Three hydraulic cylinders inside a robot's arm each push on the next section through a short cross pin. One pin design serves all three.

- The cylinder's eye is 25 mm wide, with a lined bush of 20 mm bore rated for 140 MPa.
- It sits between two steel plates, 7.94 mm thick and 26 mm apart, with reamed 20 mm holes.
- Greatest push: 47.5 kN, reversing in normal work.
- The pin goes in from the side through a 30 mm hole in the section's outer wall, and must come out the same way when a cylinder is changed.
- The eye swings slowly on the pin, without grease.
- Quantity: 36 a year.

Bending decides the material. The eye pushes in the middle and the plates hold the ends, which gives 23.75 kN × 10.7 mm = 255 Nm. On a 20 mm pin that is 327 MPa, too near the yield of ordinary structural steel for a load that reverses. I use 42CrMo4, hardened and ground. The hard, smooth surface also suits the dry lined bush, which sees 47,500/(20 × 25) = 95 MPa.

The pin is ground to 19.94 mm, so it slides through the reamed holes. It is 50.9 mm long: 41.9 mm across the plates and 4.5 mm beyond them at each end. Each end has a groove for a standard 20 mm circlip, set 0.2 mm clear of the plate, with 3 mm of metal outside it. A head would do at one end, but two clips let the pin go in or out either way and keep it a plain bar to grind. Nickel plating keeps rust off.

The part in build123d (millimetres):

```python
"""Rod pin."""

from types import SimpleNamespace as Sizes
from build123d import *

THICK = 7.94
RUN_PLAY = 0.06  # off a pin that turns in its bush
CIRCLIP = {12: Sizes(groove=11.5, t=1, slot=1.1, b=1.8, lug=3.3, hole=1.7, gap=3.3, grams=0.5), 14: Sizes(groove=13.4, t=1, slot=1.1, b=2.1, lug=3.5, hole=1.7, gap=3.3, grams=0.65),
           20: Sizes(groove=19, t=1.2, slot=1.3, b=2.6, lug=4, hole=2, gap=3.6, grams=1.3)}  # DIN 471
PIN_END, PIN_FLOAT = 4.5, 0.2  # a pin beyond what it holds; end play at each circlip
EYE_PIN = 20
LUG_GAP = 26


def outline(corners, plane=Plane.XY):
    """A face through corners (x, y) or (x, y, radius)."""
    points = [c[:2] for c in corners]
    if sum(a[0] * b[1] - a[1] * b[0] for a, b in zip(points, points[1:] + points[:1])) < 0:
        points.reverse()
    face = Face(Wire.make_polygon(points))
    for x, y, radius in (c for c in corners if len(c) == 3):
        face = face.fillet_2d(radius, [face.vertices().sort_by_distance((x, y, 0))[0]])
    return plane * face


def half_section(corners):
    """Half of a turned piece, through corners (radius, z)."""
    return outline(corners, Plane.XZ)


def clip_end(d, z):
    """The end of a pin, with the groove of a circlip that holds what reaches to z."""
    r, clip, near, tip = (d - RUN_PLAY) / 2, CIRCLIP[d], z + PIN_FLOAT, z + PIN_END
    return [(r, near), (clip.groove / 2, near), (clip.groove / 2, near + clip.slot), (r, near + clip.slot), (r, tip - 1), (r - 1, tip), (0, tip)]


ROD_SPAN = LUG_GAP + 2 * THICK
d = EYE_PIN
span = ROD_SPAN

end = clip_end(d, span / 2)
with BuildPart() as pin:
    revolve(half_section(end + [(a, -z) for a, z in end[::-1]]), Axis.Z)

result = pin.part
```
